- Front foot of a bench balance. The user turns it with the fingers until the balance is level, on benches up to 1 degree out of true.
- Heights are from the bench, distances from the foot's axis.
- The base has an M6 thread on the axis, from 11 to 24 mm up. Diagonally, the feet stand 289 mm apart. The rear feet have M6 x 20 screws too, with 11.5 mm in the base's thread and 2.5 mm standing out above it, and can be screwed out.
- Room: 11 mm high under the base. Towards the middle of the balance a plinth stands 31 mm away. On the outside the base's lower edge ends about 20 mm away, and the product's width limit is at 32 mm.
- Load: the balance weighs up to 7 kg, and two diagonal feet may carry it all, 34 N each. Turning takes up to 40 N mm.
- Two per balance, so 5,000 a year. Used indoors.

One degree over 289 mm is 5 mm of height. An M6 x 20 screw, moulded in, gives that in five turns: 8 mm out, it still has 7.5 mm in the base's thread. Its hexagon head lies inside a 15 mm hub, so it can't turn in the plastic, with 2.5 mm of PA6 above and below it.

The rim is 55 mm across and stands out past the base's lower edge, where a finger finds it. There 40 N mm needs only 40 / 27.5 = 1.5 N. Eighteen coarse ribs on the lower step and 36 finer ones on the upper step give grip.

Only a 14 mm pad touches the bench. The disc stays 1 mm above it, so friction acts on a small radius. The wheel is 9.5 mm high, which leaves 1.5 mm to screw it further in. That is only 0.3 degrees over 289 mm. Where the bench is higher at the front by more than that, the rear feet are screwed out first, by up to 5 mm; they still have 11.5 + 2.5 - 5 = 9 mm in the base's thread.

It is injection moulded as a cup, open upward, with a 2.5 mm floor, a rim 2.4 to 3.8 mm thick between its ribs and 1 degree of draft. A solid disc would sink and cool slowly.

The model, in FreeCAD:

```python
"""Levelling wheel."""

import FreeCAD as App
import Part
from FreeCAD import Vector
from math import cos, pi, radians, sin, tan

UP = Vector(0, 0, 1)
DOWN = Vector(0, 0, -1)
WHEEL_D = 55
WHEEL_H = 9.5
WHEEL_RIBS = 18
STUD_Z = 6.5


def peg(x, y, z, d, length, draft):
    """A drafted boss or core pin, d across at its tip z; it runs up by length, or down if that is negative."""
    root = d / 2 + abs(length) * tan(radians(draft))
    return Part.makeCone(d / 2, root, abs(length), Vector(x, y, z), UP if length > 0 else DOWN)


def make_stud():
    corner = 5 / cos(pi / 6)
    points = [Vector(corner * cos(i * pi / 3), corner * sin(i * pi / 3), STUD_Z) for i in range(6)]
    head = Part.Face(Part.makePolygon(points + points[:1])).extrude(DOWN * 4)
    return head.fuse(Part.makeCylinder(3, 20, Vector(0, 0, STUD_Z))).removeSplitter()


pegs = []
for d, ribs, rib, height in ((WHEEL_D, WHEEL_RIBS, 1, 4.5), (WHEEL_D - 2.5, 2 * WHEEL_RIBS, 0.8, WHEEL_H - 1)):
    pegs.append(peg(0, 0, 1 + height, d, -height, 1))
    for i in range(ribs):
        angle = 2 * pi * i / ribs
        pegs.append(peg(d / 2 * cos(angle), d / 2 * sin(angle), 1 + height, 2 * rib, -height, 1))
wheel = pegs[0].multiFuse(pegs[1:]).removeSplitter()
wheel = wheel.cut(peg(0, 0, 3.5, WHEEL_D - 7.5, WHEEL_H, 1))
wheel = wheel.multiFuse([peg(0, 0, WHEEL_H - 0.5, 15, 2 - WHEEL_H, 1), peg(0, 0, 0, 14, 1, 45)]).removeSplitter()
wheel = wheel.cut(make_stud())

result = wheel.removeSplitter()
Part.show(result)
```
